Liquid sucked into a spin coater's vacuum line is caught in a cup under a fixed head. Users must see the level, and unscrew the cup by hand with the machine standing on the bench.

Zero is the head's underside, on the cup's axis. The head has an M36 x 1.5 thread 10.75 deep, then a 34.5 bore up to a flat ceiling at +13, where the joint must seal. A 30 x 1.5 O-ring is in stock.

Two tubes hang from the ceiling inside the cup: one 14 in diameter, centred 6 off the axis, down to -13; one 7 in diameter, 9.5 off the axis on the other side, down to +1. A float shuts the line when liquid stands at about -2; by then at least 5 ml must be in the cup. The bench is at -46. Suction is 55 kPa; acetone, isopropanol and resist collect here. 150 a year.

Natural polypropylene is translucent and stands acetone, so the level shows through the wall. At this volume I turn the cup from rod.

The bench limits its length. To come off, the cup's top edge must drop from +13 to below -13, so 26 mm. With the bottom at -18 it then hangs 2 mm above the bench. A 3 mm floor puts the inside at -15, 2 mm under the longer tube.

The bore is 28, which clears both tubes by 1 mm, and the cup holds about 7 ml when the float shuts. The wall is 3 mm. The M36 thread stands on a 34 mm body that passes the head's bore.

At the top a 30 mm lip centres the O-ring and seats on the ceiling. The rebate round it is 1.3 deep, so the 1.5 mm cord is squeezed by 13 %, however hard the user tightens. The thread stays outside the seal.

The fingers have only the 18 mm below the head to turn the cup by, and a smooth outside would slip there when wet with solvent. So the lowest 9 mm, from -18 to -9, have a straight knurl, cut on the lathe: 67 grooves, 1.6 mm apart and 0.4 mm deep, which leave 2.6 mm of the wall. The wall above stays smooth, so the level still shows there as it nears -2.

The model, in CadQuery:

```python
"""Trap cup."""

import cadquery as cq

LEAD_IN = 0.5
TRAP_CEILING = 13
CUP_THREAD, CUP_THREAD_L, CUP_D, CUP_BORE, CUP_H, CUP_FLOOR = 36, 7, 34, 28, 31, 3  # holds 7 ml when the float shuts
CUP_THREAD_PAST = 1  # the thread runs on under the head
CUP_KNURL_L, CUP_KNURL_DEPTH, CUP_KNURLS = 9, 0.4, 67  # the fingers turn it; the level shows above
CUP_RING_BORE = 30
CUP_REBATE = 1.3


def profile(*points):
    """Half section of a round piece, as (radius, height)."""
    return cq.Workplane("XZ").polyline(points).close()


wall, crest, lip, ledge, bottom = CUP_D / 2, CUP_THREAD / 2, CUP_RING_BORE / 2, TRAP_CEILING - CUP_REBATE, TRAP_CEILING - CUP_H
section = profile(
    (0, bottom), (wall, bottom), (wall, wall - crest - CUP_THREAD_PAST), (crest, -CUP_THREAD_PAST), (crest, CUP_THREAD_L - crest + wall),
    (wall, CUP_THREAD_L), (wall, ledge), (lip, ledge), (lip, TRAP_CEILING), (0, TRAP_CEILING))
grooves = (  # of the knurl, 90 degrees wide; they run out at the bottom
    cq.Workplane("XY", origin=(0, 0, bottom + CUP_KNURL_L))
    .polarArray(wall, 180 / CUP_KNURLS, 360, CUP_KNURLS)
    .polygon(4, 2 * CUP_KNURL_DEPTH)
    .extrude(-CUP_H)
)
cup = (
    section.revolve(360, (0, 0), (0, 1))
    .faces("<Z").edges().chamfer(LEAD_IN)
    .faces(">Z").workplane(origin=(0, 0, TRAP_CEILING))
    .hole(CUP_BORE, CUP_H - CUP_FLOOR)
    .cut(grooves)
)

result = cup
```
